This open-topped body is a robot's outer arm, swinging ±145° about the elbow (origin; x toward the tool, z = 0 at the hood's seam). A 107 mm reducer flange sits at z = -74 round its 86 mm body, on eight M5 (96 mm circle), above a link whose top is at z = -94 and whose stop pads stand 83 mm out; at x = 340 an 86 mm nut flange sits at z = -83 on six M5 (75 mm circle), with a 66 mm ring 22 mm deep and a 47 mm turning nut down to z = -130. Drive plates lie at z = -19 on M5 at x = 89.8 ± 24 and 241.3 ± 24 (y = ±48) and 162.3 ± 12 (y = ±52), with a nut plate round x = 340 above a 25 mm belt centred at z = -56; the tool takes 200 N up and 180 N sideways down to z = -398; 500 a year.

The body must hold two bearing seats parallel, 340 mm apart, and carry drives between them. One sand casting in A356 does this with a core for the inside; at 500 a year a die would be hard to pay off.

In plan it tapers from a 72 mm radius at the elbow to 60 mm at the nose, with 7 mm walls; the clamping flats beside the elbow leave 4.5 mm. The mould parts along the arm's middle, with 1.5° of draft. The floor is shallow between the joints, and slopes down to z = -133 at the nose cone, 3 mm below the turning nut. The cone's 50 mm bore clears that nut by 1.5 mm a side.

Both seats are bored from the open top. The 86 mm bore is 18.5 mm long and holds the reducer's body.

The drive plates stand on bosses tied to the walls, milled at z = -19. Those under the nut plate end at z = -38, so the belt passes beneath them. A lug under the elbow meets the stop pads 2° beyond the range.

The part in FreeCAD (millimetres):

```python
"""Tray."""

import FreeCAD as App
import Part
from FreeCAD import Vector
from math import acos, asin, atan2, cos, degrees, pi, radians, sin, tan

Z_AXIS = Vector(0, 0, 1)


def polar(r, angle):
    return r * cos(radians(angle)), r * sin(radians(angle))


def ring(pcd, count, start=0):
    return [polar(pcd / 2, start + k * 360 / count) for k in range(count)]


def both(points):
    """Each point and its mirror image across the first axis."""
    return [(u, side * v) for u, v in points for side in (1, -1)]


def belt_stage(pitch, length, small, large):
    """The centre distance that a toothed belt's length gives on two pulleys."""
    r1, r2, centres = small * pitch / 2 / pi, large * pitch / 2 / pi, length / 2
    for _ in range(30):
        lean = asin((r2 - r1) / centres)
        centres = (length - r1 * (pi - 2 * lean) - r2 * (pi + 2 * lean)) / 2 / cos(lean)
    return centres


OUTER_LINK = 340
ELBOW_RANGE = 145
OVERTURN = 2
ZERO_SLOT_WIDTH, ZERO_SLOT_DEPTH, ZERO_SLOT_START, ZERO_SLOT_END = 6, 4, 68, 100  # a gauge bar slides across shoulder or elbow when it stands at zero
ARM_TOP = 377
SEAM = 471
PITCH = {3: 0.5, 4: 0.7, 5: 0.8, 6: 1, 8: 1.25, 10: 1.5, 12: 1.75}
TAP_DRILL = {3: 2.5, 4: 3.3, 5: 4.2, 6: 5, 8: 6.8, 10: 8.5}
RUN_OUT, DRILL_POINT, LEAD_IN = 3, 140, 0.5  # pitches drilled beyond a thread; point angle; chamfer of every seat
ELBOW_BODY_D, ELBOW_BODY_H, ELBOW_FLANGE_D = 86, 36, 107
ELBOW_HOLES, ELBOW_OWN_HOLES, ELBOW_SCREW = ring(96, 4, 22.5), ring(96, 4, 67.5), 5
ELBOW_Z = ARM_TOP - 16
DRAFT = 1.5
CAST_R = 4
STOP_WIDTH = 40  # the link's stop block, which carries the pads
STOP_PAD_T = 5
LUG_ROOT, LUG_TIP, LUG_OUT = 58, 91, 92  # of the tray's lug: the ends of a flank, along the pad, and the ridge
REAR_R, NOSE_R, TRAY_WALL, TRAY_EDGE, KEEL_BLEND = 72, 60, 7, 8, 12
BOSS_Z, BELLY_Z, CONE_Z, NOSE_Z = -92.5, -78, -80.5, -133
SCOOP_X, SCOOP_Z, SCOOP_SLOPE = (10, 340), -54, 33  # the arched chamfer under each flank
KEEL_TOP, KEEL_BOTTOM, NOSE_END_R = (130, 18), (310, 10), 35  # tail of the keel: place, radius
HEEL_X, HEEL_R, HEEL_HOLE, NOSE_HOLES, NOSE_STEP = 271, 9, (270, 0), ring(60, 4, 45), (54, 1.5)
GAUGE_HOLE, GAUGE_PIN = (286, 0), (5, 8)  # a setting gauge, pinned here and in the tool flange's dowel hole, gives the zeros of roll and lift
HEEL_THREAD, NOSE_THREAD, RIM_THREAD = 8, 6, 10
PAD_X, PAD_Z, PAD, PAD_PITCH, PAD_THREAD = (93, 217), -32, (44, 13, 4), 15, 7  # the threads end inside the wall
PAD_DRAFT, PAD_LOBE = 17, 9  # the left pads have a lobe toward the nose
FLATS = [(-10, 170, -36.5, 41, 69.5), (340, 80, -39, 40, 59.5)]  # clamping flats: x of the middle, length, z of the middle, height, distance from y = 0
HOOD_SCREW_X, HOOD_SCREW_IN, HOOD_BOSS_R = (38, 193, 290), 5.5, 6
ELBOW_SEAT_Z = ELBOW_Z + ELBOW_BODY_H - SEAM
DECK_Z = -19
DECK_Y = 48
DECK_BOSS_R = 7
DECK_THREAD = 13
NUT_SEAT_Z, NUT_ROOM_D, NUT_BLOCK_R, NOSE_BORE, SEAT_STOCK = -83, 89, 47, 50, 2
NUT_BOSS_Z = -38  # the nut plate's bosses end above the second roll belt
REAR_BOSS_R, EARTH_ANGLE = 61, 222
BRACKET_HOLES, EARTH_HOLE = both([polar(REAR_BOSS_R, 164)]), polar(REAR_BOSS_R, EARTH_ANGLE)
NUT_RING_D = 66
NUT_THREAD = 12
NUT_HOLES = ring(75, 6)
SPLINE_NUT_RING = -22  # from the flange's seat
NUT_SCREW_ANGLE = 30  # of the nut plate's front screws
NUT_PLATE_HOLES = both([polar(48.5, NUT_SCREW_ANGLE), (0, 48.5), (-28, 48.5)])
NUT_PLATE_DOWELS, NUT_PLATE_DOWEL, NUT_PLATE_DOWEL_IN = both([(-14, 48)]), 4, 8
LIFT_BELT, FIRST_BELT, SECOND_BELT = belt_stage(5, 350, 20, 40), belt_stage(3, 330, 24, 90), belt_stage(5, 550, 20, 56)
LIFT_X = OUTER_LINK - LIFT_BELT
STAGE_X = OUTER_LINK - SECOND_BELT
ROLL_X = STAGE_X - FIRST_BELT
MOTOR_SLOTS = both([(-24, DECK_Y), (24, DECK_Y)])
STAGE_SLOTS = both([(-12, 52), (12, 52)])
DECK_HOLES = [(at + x, y) for at, slots in ((ROLL_X, MOTOR_SLOTS), (STAGE_X, STAGE_SLOTS), (LIFT_X, MOTOR_SLOTS)) for x, y in slots]


def outline(points):
    return Part.Face(Part.makePolygon([*points, points[0]]))


def half_section(points):
    """(radius, height) corners, revolved about z."""
    return outline([Vector(r, 0, z) for r, z in points]).revolve(Vector(), Z_AXIS, 360)


def teardrop(x0, r0, x1, r1, z=0):
    """Two circles on the x axis with their common tangents."""
    lean = degrees(acos((r0 - r1) / (x1 - x0)))
    (u0, v0), (u1, v1) = polar(r0, lean), polar(r1, lean)
    a, b = Vector(x0 + u0, -v0, z), Vector(x1 + u1, -v1, z)
    c, d = Vector(x1 + u1, v1, z), Vector(x0 + u0, v0, z)
    return Part.Wire([
        Part.LineSegment(a, b).toShape(),
        Part.Arc(b, Vector(x1 + r1, 0, z), c).toShape(),
        Part.LineSegment(c, d).toShape(),
        Part.Arc(d, Vector(x0 - r0, 0, z), a).toShape(),
    ])


def rounded_rectangle(length, height, radius, z=0):
    u, v = length / 2 - radius, height / 2 - radius
    centres = [(u, v), (-u, v), (-u, -v), (u, -v)]
    arcs = [Part.makeCircle(radius, Vector(x, y, z), Z_AXIS, 90 * k, 90 * k + 90) for k, (x, y) in enumerate(centres)]
    edges = []
    for k, arc in enumerate(arcs):
        before = arcs[k - 1]
        edges.append(Part.LineSegment(before.valueAt(before.LastParameter), arc.valueAt(arc.FirstParameter)).toShape())
        edges.append(arc)
    return Part.Wire(edges)


def on(place, points):
    return [place * App.Placement(Vector(*point), App.Rotation()) for point in points]


def level(z, down=False):
    """A face at that height; from below, x stays and y turns over."""
    return App.Placement(Vector(0, 0, z), App.Rotation(Vector(1, 0, 0), 180 if down else 0))


def point_length(d, angle=DRILL_POINT):
    return d / 2 / tan(radians(angle / 2))


def tapped(size, depth):
    """A blind thread under z = 0, with its run-out and the drill's point."""
    core, end = TAP_DRILL[size] / 2, depth + RUN_OUT * PITCH[size]
    return half_section([(0, 0), (size / 2, 0), (size / 2, -depth), (core, -depth), (core, -end), (0, -end - point_length(2 * core))])


def reamed(d, depth):
    """A blind H7 hole under z = 0, drilled 0.2 smaller and 1 deeper."""
    core = d / 2 - 0.1
    return half_section([(0, 0), (d / 2, 0), (d / 2, -depth), (core, -depth), (core, -depth - 1), (0, -depth - 1 - point_length(2 * core))])


def seat(d, depth):
    """A bore under z = 0 with its lead-in."""
    return half_section([(0, 0), (d / 2 + LEAD_IN, 0), (d / 2, -LEAD_IN), (d / 2, -depth), (0, -depth)])


def cut(part, shape, places):
    return part.cut([shape.transformed(place.toMatrix()) for place in places])


def drill(part, d, depth, places):
    return cut(part, Part.makeCylinder(d / 2, depth, Vector(0, 0, -depth)), places)


def stop_lug(angle, z):
    """A lug along +x whose flanks lie flat on the pad of a block that stands at that angle to either side."""
    turn = App.Rotation(Z_AXIS, angle)
    root, tip = (turn.multVec(Vector(u, -STOP_WIDTH / 2 - STOP_PAD_T, 0)) for u in (LUG_ROOT, LUG_TIP))
    points = [(root.x, root.y), (root.x, -root.y), (tip.x, -tip.y), (LUG_OUT, 0), (tip.x, tip.y)]
    return outline([Vector(x, y, z) for x, y in points])


def inside_corners(part):
    """The edges at which two faces meet in a hollow corner."""
    hollow = []
    for edge in part.Edges:
        faces = [face for face in part.Faces if any(edge.isSame(e) for e in face.Edges)]
        if len(faces) == 2:
            middle = edge.discretize(3)[1]
            a, b = (face.normalAt(*face.Surface.parameter(middle)) for face in faces)
            if degrees(a.getAngle(b)) > 15 and part.isInside(middle + (a - b).normalize() * 0.2, 1e-6, False):
                hollow.append(edge)
    return hollow


FLANK_LEAN = asin((REAR_R - NOSE_R) / OUTER_LINK)


def half_width(x):
    return (REAR_R - x * sin(FLANK_LEAN)) / cos(FLANK_LEAN)


def flank(x, z, side):
    """The flank's plane at x and z, facing out, with its second axis up."""
    out = Vector(sin(FLANK_LEAN), side * cos(FLANK_LEAN), 0)
    return App.Placement(Vector(x, side * half_width(x), z), App.Rotation(Z_AXIS.cross(out), Z_AXIS, out, "ZXY"))


HOOD_SCREWS = both([(x, half_width(x) - HOOD_SCREW_IN) for x in HOOD_SCREW_X])
PAD_FACES = [flank(x, PAD_Z, side) for x in PAD_X for side in (1, -1)]
PAD_HOLES = [place for face in PAD_FACES for place in on(face, [(0, k * PAD_PITCH, PAD[2]) for k in (-1, 0, 1)])]


def at_quill(points):
    return [(OUTER_LINK + x, y) for x, y in points]


def tray_plan(inset=0, z=0):
    return Part.Face(teardrop(0, REAR_R - inset, OUTER_LINK, NOSE_R - inset, z))


def keel(inset):
    """The nose cone with its long tail, carried on upward into the belly."""
    sections, bottom = [], NOSE_Z + inset
    for k in range(6):
        z = bottom + (SCOOP_Z - bottom) * k / 5
        share = (z - bottom) / (CONE_Z - NOSE_Z)
        x, r, nose = (low + share * (high - low) for low, high in zip((*KEEL_BOTTOM, NOSE_END_R), (*KEEL_TOP, NOSE_R)))
        sections.append(teardrop(x, r - inset * 0.6, OUTER_LINK, nose - inset * 0.6, z))
    return Part.makeLoft(sections, True, False, False, 8)


def scoop(side, inset):
    """The arched chamfer under a flank: a flat cone whose foot is rounded into the flank."""
    (start, end), sag, foot = SCOOP_X, SCOOP_Z - BELLY_Z, 0.1
    r = (((end - start) / 2) ** 2 + sag**2) / (2 * sag)
    drop = REAR_R * tan(radians(SCOOP_SLOPE))
    lean = atan2(drop, REAR_R + foot)
    reach = TRAY_EDGE * tan((pi / 2 - lean) / 2)  # from the corner to the ends of its rounding
    first = Vector(r + reach, 0, foot)
    last = Vector(r - reach * sin(lean), 0, foot - reach * cos(lean))
    centre = Vector(r + reach, 0, foot - TRAY_EDGE)
    middle = centre + Vector(-reach, 0, TRAY_EDGE).normalize() * TRAY_EDGE
    sides = Part.makePolygon([
        first,
        Vector(r + 2 * TRAY_EDGE, 0, foot),
        Vector(r + 2 * TRAY_EDGE, 0, 1),
        Vector(0, 0, 1),
        Vector(0, 0, -REAR_R),
        Vector(r - drop, 0, -REAR_R),
        last,
    ])
    section = Part.Face(Part.Wire([*sides.Edges, Part.Arc(last, middle, first).toShape()]))
    cone = section.revolve(Vector(), Z_AXIS, 360)
    place = flank((start + end) / 2, SCOOP_Z - r + inset / cos(radians(SCOOP_SLOPE)), side)
    return cone.transformed(place.toMatrix())


def tray_body(inset):
    belly, rise = BELLY_Z + inset, REAR_R * tan(radians(DRAFT))  # the mould parts on y = 0
    section = [(-2 * REAR_R, 0), (-2 * REAR_R, belly + rise), (0, belly - rise), (2 * REAR_R, belly + rise), (2 * REAR_R, 0)]
    body = outline([Vector(-2 * REAR_R, y, z) for y, z in section]).extrude(Vector(2 * OUTER_LINK, 0, 0))
    body = body.cut([scoop(side, inset) for side in (1, -1)])
    body = body.fuse(keel(inset))
    return body.common(tray_plan(inset).extrude(Vector(0, 0, NOSE_Z)))


def tray_form():
    """The outside of the casting."""
    form = tray_body(0)
    form = form.makeFillet(KEEL_BLEND, inside_corners(form))

    # elbow boss and stop lug
    height = SCOOP_Z - BOSS_Z
    lug = stop_lug(180 - ELBOW_RANGE - OVERTURN, BOSS_Z).extrude(Vector(0, 0, height))
    boss = Part.makeCylinder(REAR_R, height, Vector(0, 0, BOSS_Z)).fuse(lug).removeSplitter()
    corners = [e for e in boss.Edges if e.BoundBox.ZLength > height / 2 and e.CenterOfMass.x > 0 and abs(e.CenterOfMass.y) > 1]
    boss = boss.makeFillet(CAST_R / 2, corners)

    heel = Part.Face(teardrop(HEEL_X, HEEL_R, KEEL_BOTTOM[0] + 10, HEEL_R + 1, NOSE_Z)).extrude(Vector(0, 0, 2 * HEEL_R))

    reach, foot_r = (PAD[0] - PAD[1]) / 2, PAD[1] / 2 + 1.5
    top_r = foot_r - (PAD[2] + 1) * tan(radians(PAD_DRAFT))
    pad = Part.makeLoft([teardrop(-reach, foot_r, reach, foot_r, -1), teardrop(-reach, top_r, reach, top_r, PAD[2])], True, True)
    lobe = Part.makeCone(foot_r, top_r, PAD[2] + 1, Vector(-PAD_LOBE, 0, -1))
    upright = App.Placement(Vector(), App.Rotation(Z_AXIS, 90))
    pads = []
    for face in PAD_FACES:
        pads.append(pad.transformed((face * upright).toMatrix()))
        if face.Base.y > 0:
            pads.append(lobe.transformed(face.toMatrix()))
    form = form.multiFuse([boss, heel, *pads]).removeSplitter()

    for x, length, z, height, y in FLATS:
        narrower = 3 * tan(radians(30))
        flat = Part.makeLoft([
            rounded_rectangle(length + 3, height + 3, 10),
            rounded_rectangle(length + 3 - 2 * narrower, height + 3 - 2 * narrower, 10 - narrower, 3),
        ], True, True)
        places = [App.Placement(Vector(x, side * (y + 3), z), App.Rotation(Vector(1, 0, 0), side * 90)) for side in (1, -1)]
        form = cut(form, flat, places)
    return form


def wall_boss(x, y, radius, top, bottom=NOSE_Z):
    """A boss that is tied to the nearest wall."""
    away = Vector(x, y, 0) - Vector(min(max(x, 0), OUTER_LINK), 0, 0)
    boss = Part.Face(teardrop(0, radius, 20, radius)).extrude(Vector(0, 0, bottom - top))
    place = App.Placement(Vector(x, y, top), App.Rotation(Z_AXIS, degrees(atan2(away.y, away.x))))
    return boss.transformed(place.toMatrix())


def tray_room():
    """What the core leaves. Its corners, rounded in the core box, are drawn sharp"""
    floor = ELBOW_SEAT_Z + SEAT_STOCK
    room = tray_body(TRAY_WALL)
    room = room.fuse(Part.makeCylinder(REAR_R - TRAY_WALL, -floor, Vector(0, 0, floor))).removeSplitter()
    room = room.cut(Part.makeCylinder(REAR_R, REAR_R, Vector(0, 0, floor - REAR_R)))
    room = room.cut(Part.makeCylinder(NUT_BLOCK_R + 10, NOSE_R, Vector(OUTER_LINK, 0, NUT_SEAT_Z + SEAT_STOCK - NOSE_R)))
    bosses = [wall_boss(x, y, DECK_BOSS_R, DECK_Z) for x, y in DECK_HOLES]
    bosses += [wall_boss(x, y, HOOD_BOSS_R, 0) for x, y in [*HOOD_SCREWS, *BRACKET_HOLES, EARTH_HOLE]]
    bosses += [wall_boss(x, y, DECK_BOSS_R, DECK_Z, NUT_BOSS_Z) for x, y in at_quill(NUT_PLATE_HOLES + NUT_PLATE_DOWELS)]
    for boss in bosses:
        room = room.cut(boss)
    return room.removeSplitter()


tray = tray_form().cut(tray_room())
# Seat of the elbow reducer
tray = drill(tray, ELBOW_FLANGE_D + 2, -ELBOW_SEAT_Z, [level(0)])
tray = cut(tray, seat(ELBOW_BODY_D, ELBOW_SEAT_Z - BOSS_Z), [level(ELBOW_SEAT_Z)])
tray = drill(tray, ELBOW_SCREW, ELBOW_SEAT_Z - BOSS_Z, on(level(ELBOW_SEAT_Z), ELBOW_HOLES + ELBOW_OWN_HOLES))
slot_r = ZERO_SLOT_WIDTH / 2
zero_slot = Part.Face(teardrop(ZERO_SLOT_START + slot_r, slot_r, ZERO_SLOT_END - slot_r, slot_r, BOSS_Z))
tray = tray.cut(zero_slot.extrude(Vector(0, 0, ZERO_SLOT_DEPTH)))
# Seat of the spline nut
tray = drill(tray, NUT_ROOM_D, -NUT_SEAT_Z, on(level(0), [(OUTER_LINK, 0)]))
tray = cut(tray, seat(NUT_RING_D, 1 - SPLINE_NUT_RING), on(level(NUT_SEAT_Z), [(OUTER_LINK, 0)]))
tray = drill(tray, *NOSE_STEP, on(level(NOSE_Z, down=True), [(OUTER_LINK, 0)]))
tray = cut(tray, seat(NOSE_BORE, NUT_SEAT_Z - NOSE_Z), on(level(NOSE_Z + NOSE_STEP[1], down=True), [(OUTER_LINK, 0)]))
tray = cut(tray, tapped(5, NUT_THREAD), on(level(NUT_SEAT_Z), at_quill(NUT_HOLES)))
# Deck and rim
tray = cut(tray, tapped(5, DECK_THREAD), on(level(DECK_Z), DECK_HOLES))
tray = cut(tray, tapped(6, DECK_THREAD), on(level(0), [*BRACKET_HOLES, EARTH_HOLE]))
tray = cut(tray, tapped(4, RIM_THREAD), on(level(DECK_Z), at_quill(NUT_PLATE_HOLES)) + on(level(0), HOOD_SCREWS))
tray = cut(tray, reamed(NUT_PLATE_DOWEL, NUT_PLATE_DOWEL_IN), on(level(DECK_Z), at_quill(NUT_PLATE_DOWELS)))
# Holes for accessories, the setting gauge and a bellows
tray = cut(tray, tapped(4, PAD_THREAD), PAD_HOLES)
tray = cut(tray, tapped(5, HEEL_THREAD), on(level(NOSE_Z, down=True), [HEEL_HOLE]))
tray = cut(tray, reamed(*GAUGE_PIN), on(level(NOSE_Z, down=True), [GAUGE_HOLE]))
tray = cut(tray, tapped(3, NOSE_THREAD), on(level(NOSE_Z, down=True), at_quill(NOSE_HOLES)))

result = tray.removeSplitter()
Part.show(result)
```
